The outer part of a prosthetic middle finger is split lengthwise; this is the right half. A mirrored half closes it.

Datum: the middle joint's axis in the split plane; x outward, y to the back of the finger, z to the tip (mm).
- Base segment: cheeks 11.4 apart. Its ledge at z = −5, y = 3.9 to 7.1 stops the straight finger; the tip bends 101 degrees from there.
- Bush on the axis, shared by both halves: ends 5.02 diameter, middle 5.8 × 6.3 long. Round it sits a spring, 7.7 across and up to 5.94 long, whose leg presses toward the back.
- Link: 2 thick, in the split plane, on a 2 mm pin at y = −5.5, z = 4.
- Rubber pad, bonded on: its flat seat starts at y = −3.7, z = 33 and leans 20 degrees toward the palm.
- Three 1.6 mm tapping screws come from the other half.
- Load: 70 N on the pad, 43 from the joint.
- Length from the joint: at most 58.
- 300 a year.

This half must wrap round a bush, a spring and a link, inside a finger-shaped skin. Powder-printed PA12 gives such a form without a mould, and 300 a year would not repay one. The split lets the spring and bush be laid in before the halves close.

The critical spot is the heel, a flat 5 mm below the joint that meets the base segment's ledge. A 70 N push makes 70 × 43 / 5.5 = 547 N there. Half of it falls on this piece's 9 mm², or 30 MPa, which PA12 bears.

At the joint the half is 5.45 mm thick, leaving 0.25 mm to the cheek. Inside are 3.3 mm of room for the spring and a 1.3 mm half-slot for the link. Both bores print 0.4 mm under size and are reamed: 4.97 mm to grip the bush, 2 mm for the link's pin.

Beyond the joint the tip bends by 20 degrees and reaches 52 mm. It has a flat for the pad, another on the back as a nail, and three 1.3 mm pilot holes.

CAD program (build123d, mm):

```python
"""Long fingertip right."""

import math
from bisect import bisect
from functools import cache
from itertools import accumulate
from typing import NamedTuple
from build123d import *

X = Vector(1, 0, 0)
SIDES = (1, -1)
STANDING = (Align.CENTER, Align.CENTER, Align.MIN)
CUT, KEEP = Mode.SUBTRACT, Mode.INTERSECT
PITCH = {1.6: 0.35, 2: 0.4, 2.5: 0.45, 3: 0.5, 4: 0.7, 5: 0.8, 6: 0.5, 8: 0.75, 10: 0.75}
SNUG = 0.03
REAM_STOCK = 0.4


class Bore(NamedTuple):
    """A hole from its mouth inward; fit is "drill", "flat", "ream" or "tap"."""
    at: tuple
    along: Vector
    d: float
    depth: float
    fit: str = "drill"
    through: bool = True
    sink: float = 0


LONG_TIP = 52
TIP_PIN = (-5.5, 4)
FORK_SLOT = 2.6
TONGUE_W = 10.9
LUG_W = 8
PIN_D = 2
TIP_HEEL = 5
TIP_BEND, DISTAL_L = 20, 24
PAD_SEAT, PAD_FROM = 1.8, 6
NAIL = [(7.5, 10.5), (4.5, 13, 2), (4.1, 21, 8), (1.4, 27)]  # side view of the flat on the back of a fingertip
TIP_SCREW_SEAT = 2
COIL_WIRE = 0.7
COIL_R = 3.5
COIL_LEGS, LEG_WAY, COIL_ROOM = (10.5, 6.3), 6.8, 6.6  # in a fist the coil is 5.94 long
COIL_WINDOW = 4.8
MIDDLE_BUSH_SEAT = 5


def turned(point, angle):
    c, s = math.cos(math.radians(angle)), math.sin(math.radians(angle))
    return point[0] * c - point[1] * s, point[0] * s + point[1] * c


def plus(a, b):
    return a[0] + b[0], a[1] + b[1]


def side(point, angle=0):
    return Pos(0, *point) * Rot(angle, 0, 0)


def outline(*corners):
    """A face through corners (u, v) or (u, v, radius)."""
    points, ends = [Vector(c[:2]) for c in corners], []
    for k, p in enumerate(points):
        a, b = (points[k - 1] - p).normalized(), (points[(k + 1) % len(points)] - p).normalized()
        r, half = sum(corners[k][2:]), math.radians(a.get_angle(b)) / 2
        reach = r / math.tan(half)
        ends.append((p + a * reach, p + (a + b).normalized() * (r / math.sin(half) - r), p + b * reach) if r else (p,))
    return chained(ends)


def belt(*wheels):
    """A face inside a belt laid anticlockwise round wheels (u, v, radius); a negative radius lies outside it."""
    normals, ends = [], []
    for a, b in zip(wheels, wheels[1:] + wheels[:1]):
        normals.append(math.atan2(b[1] - a[1], b[0] - a[0]) - math.acos((a[2] - b[2]) / math.dist(a[:2], b[:2])))
    for k, (u, v, r) in enumerate(wheels):
        wrap = (normals[k] - normals[k - 1]) % math.copysign(math.tau, r)
        angles = [normals[k - 1] + wrap * f for f in ((0, 0.5, 1) if r else (0,))]
        ends.append([Vector(u + r * math.cos(t), v + r * math.sin(t)) for t in angles])
    return chained(ends)


def chained(ends):
    edges = [Edge.make_three_point_arc(*e) for e in ends if len(e) == 3]
    edges += [Edge.make_line(a[-1], b[0]) for a, b in zip(ends, ends[1:] + ends[:1]) if (a[-1] - b[0]).length > 1e-6]
    face = Face(Wire(edges))
    return face if face.normal_at().Z > 0 else -face


def across(face, width, mode=Mode.ADD):
    """Extrudes a side view (y, z) to both sides of x = 0."""
    extrude(Plane.YZ * face, width / 2, both=True, mode=mode)


def block(xs, ys, zs, mode=Mode.ADD):
    with Locations((min(xs), min(ys), min(zs))):
        Box(*(abs(b - a) for a, b in (xs, ys, zs)), align=Align.MIN, mode=mode)


def post(at, along, d, length, mode=Mode.ADD):
    with Locations(Plane(at, z_dir=along)):
        Cylinder(d / 2, length, align=STANDING, mode=mode)


def holes(*bores):
    for b in bores:
        start = Vector(b.at) - b.along
        post(start, b.along, b.d, b.depth + 1, CUT)
        if b.fit == "tap" and not b.through:
            post(b.at, b.along, b.d - PITCH[b.d], b.depth + 3 * PITCH[b.d], CUT)
        if b.sink:
            post(start, b.along, b.sink, 1, CUT)
            with Locations(Plane(b.at, z_dir=b.along)):
                Cone(b.sink / 2, b.d / 2, (b.sink - b.d) / 2, align=STANDING, mode=CUT)


def sintered_holes(bores):
    holes(*(b._replace(d=b.d - REAM_STOCK) for b in bores))


def rim(row):
    """The four quarters of a row's outline as close points, from +x round the back."""
    z, x0, x1, y0, y1, front, back, hollow, skew, ease = row
    quarters = []
    for q in range(4):
        n, points = (back, back, front, front - ease)[q], []
        for k in range(61):
            c, s = turned((1, 0), 90 * q + 1.5 * k)
            r = (abs(c) ** n + abs(s) ** n) ** (-1 / n)
            dip = hollow * math.cos(r * c * math.pi / 2) ** 2 * (q > 1)
            y = (y0 + y1 + (y1 - y0) * r * s) / 2 + dip
            points.append(Vector((x0 + x1 + (x1 - x0) * r * c) / 2 + skew * y, y, z))
        quarters.append(points)
    return quarters


def spaced(points, count):
    run = [0, *accumulate((b - a).length for a, b in zip(points, points[1:]))]
    spots = [(bisect(run, s := run[-1] * k / count) - 1, s) for k in range(count)]
    return [points[i] + (points[i + 1] - points[i]) * ((s - run[i]) / (run[i + 1] - run[i])) for i, s in spots]


def section(row, count):
    points = [p for quarter in rim(row) for p in spaced(quarter, count)]
    return Wire([Edge.make_spline(points[2:] + points[:2], periodic=True, parameters=list(range(len(points) + 1)))])


def between(rows, marks, s):
    """The row at s, on curves that pass through the given rows and never overshoot them."""
    rates = [[(v - u) / (q - p) for u, v in zip(a, b)] for a, b, p, q in zip(rows, rows[1:], marks, marks[1:])]
    slopes = [rates[0], *([2 * p * q / (p + q) if p * q > 0 else 0 for p, q in zip(a, b)] for a, b in zip(rates, rates[1:])), rates[-1]]
    k = min(max(bisect(marks, s) - 1, 0), len(rows) - 2)
    h = marks[k + 1] - marks[k]
    t = (s - marks[k]) / h
    return [(1 + 2 * t) * (1 - t) ** 2 * a + t * (1 - t) ** 2 * h * p + t * t * (3 - 2 * t) * b + t * t * (t - 1) * h * q
            for a, b, p, q in zip(rows[k], rows[k + 1], slopes[k], slopes[k + 1])]


def body(rows, wall=0.0, dome=None, folds=None, count=4, steps=16):
    """A smooth solid along z. With wall: the room inside it, which runs 1 past each open end. dome: (z, y) of a round tip,
    and a power under 1 if it stays broad in x."""
    rows = [[*r, *(r[5], 0, 0, 0)[len(r) - 6:]] for r in rows]
    if wall:
        near = [(rows[max(k - 1, 0)], rows[min(k + 1, len(rows) - 1)]) for k in range(len(rows))]
        rows = [[r[0], *(r[i] - (-1) ** i * wall * math.hypot(1, (b[i] - a[i]) / (b[0] - a[0])) for i in range(1, 5)), *r[5:]]
                for r, (a, b) in zip(rows, near)]
    if dome:
        z, x0, x1, y0, y1, *rest = rows[-1]
        for angle in (20, 38, 54, 68, 80):
            f, rise = turned((1, 0), angle)
            middle = (y0 + y1) / 2 * (1 - rise) + dome[1] * rise
            broad = f ** math.prod(dome[2:])
            rows.append([z + (dome[0] - wall - z) * rise, x0 * broad, x1 * broad, middle - (y1 - y0) * f / 2, middle + (y1 - y0) * f / 2, *rest])
    marks = [0, *accumulate(math.hypot(b[0] - a[0], max(abs(b[i] - a[i]) for i in range(1, 5))) for a, b in zip(rows, rows[1:]))]
    start, end = -bool(wall), marks[-1] + (bool(wall) and not dome)
    even = [between(rows, marks, start + (end - start) * k / steps) for k in range(steps + 1)]
    for row in even:
        if folds and folds[0] < row[0] < folds[1]:
            swell = folds[3] * math.sin(math.pi * folds[2] * (row[0] - folds[0]) / (folds[1] - folds[0])) ** 2
            row[1:5] = row[1] - swell, row[2] + swell, row[3] - swell, row[4] + swell / 2.5
    return Solid.make_loft([section(row, count) for row in even])


@cache
def tip_skin(length):
    bend = length - DISTAL_L
    rows = [
        (-7, -6.9, 6.9, -6.4, 7.4, 2.8, 4.4),
        (6, -6.9, 6.9, -6.3, 6.3, 2.6),
        (bend - 2, -6.6, 6.6, -5.8, 6.4, 2.4),
        (bend + 3, -6.4, 6.4, -7, 5.5, 2.4),
        (bend + 10, -6.2, 6.2, -10.2, 2.7, 2.3),
        (length - 6, -5.7, 5.7, -12.3, -0.7, 2.2),
    ]
    return body(rows, dome=(length, -DISTAL_L * math.tan(math.radians(TIP_BEND))), steps=28)


def distal(length):
    """The frame of the bent end of a fingertip."""
    return side((0, length - DISTAL_L), TIP_BEND)


def tip_screws(length):
    return [(3.6, 9.8), *(plus((0, length - DISTAL_L), turned(p, TIP_BEND)) for p in ((2, 5), (1.2, 19.5)))]


def pad_room(place):
    return Solid.make_box(30, 15, 35, Plane((-15, -15, 0))).moved(place)


def tip_holes(way):
    return [Bore((way * TONGUE_W / 2, 0, 0), X * -way, MIDDLE_BUSH_SEAT - SNUG, (TONGUE_W - COIL_ROOM) / 2, "ream"),
            Bore((way * LUG_W / 2, *TIP_PIN), X * -way, PIN_D, LUG_W / 2, "ream")]


def halved(screws, way):
    """Keeps the half on that side of x = 0; the left one takes the screws' heads, the right one their threads."""
    block((0, -20 * way), (-50, 50), (-50, 120), CUT)
    for point in screws:
        if way < 0:
            post((1, *point), -X, 1.8, 15, CUT)
            post((-TIP_SCREW_SEAT, *point), -X, 3.4, 12, CUT)
        else:
            post((-1, *point), X, 1.3, 5.5, CUT)


@cache
def whole_tip(length):
    ledge = COIL_R + COIL_WIRE / 2
    with BuildPart() as part:
        add(tip_skin(length))
        across(belt((0, 0, TIP_HEEL), (12, -TIP_HEEL, 0), (12, 60, 0), (-22, 60, 0), (-22, 20, 0)), 20, KEEP)
        for s in SIDES:
            cheek = outline((-12, -9), (9, -9), (9, 2.5), (-1, 6.6, 9), (-12, 7.5))
            extrude(Plane.YZ.offset(s * TONGUE_W / 2) * cheek, 4, dir=X * s, mode=CUT)
        across(belt((0, 0, 4.6), (-2, 7, 3), (*TIP_PIN, 3.1)), LUG_W)
        across(outline((0, -7), (0, 2), (-3, 7.2), (-11, 11), (-11, -7)), FORK_SLOT, CUT)
        # room for the coil and for the sweep of its long leg
        across(belt((0, 0, ledge + 0.5), (-9, -7, 0), (ledge + 0.5, -7, 0)), COIL_ROOM, CUT)
        across(outline((0, -7), (9, -7), (9, 1), (0, -1)), COIL_WINDOW, CUT)
        block((-LEG_WAY / 2, LEG_WAY / 2), (ledge - 1.1, ledge), (1.5, COIL_LEGS[1] + 0.7), CUT)
        add(pad_room(distal(length) * Pos(0, -PAD_SEAT, PAD_FROM)), mode=CUT)
        extrude(distal(length) * (Plane.YZ * outline(*NAIL, (NAIL[0][0], NAIL[-1][1]))), 10, both=True, mode=CUT)
    return part.part


length = LONG_TIP
way = 1

with BuildPart() as part:
    add(whole_tip(length))
    halved(tip_screws(length), way)
    sintered_holes(tip_holes(way))

result = part.part
```
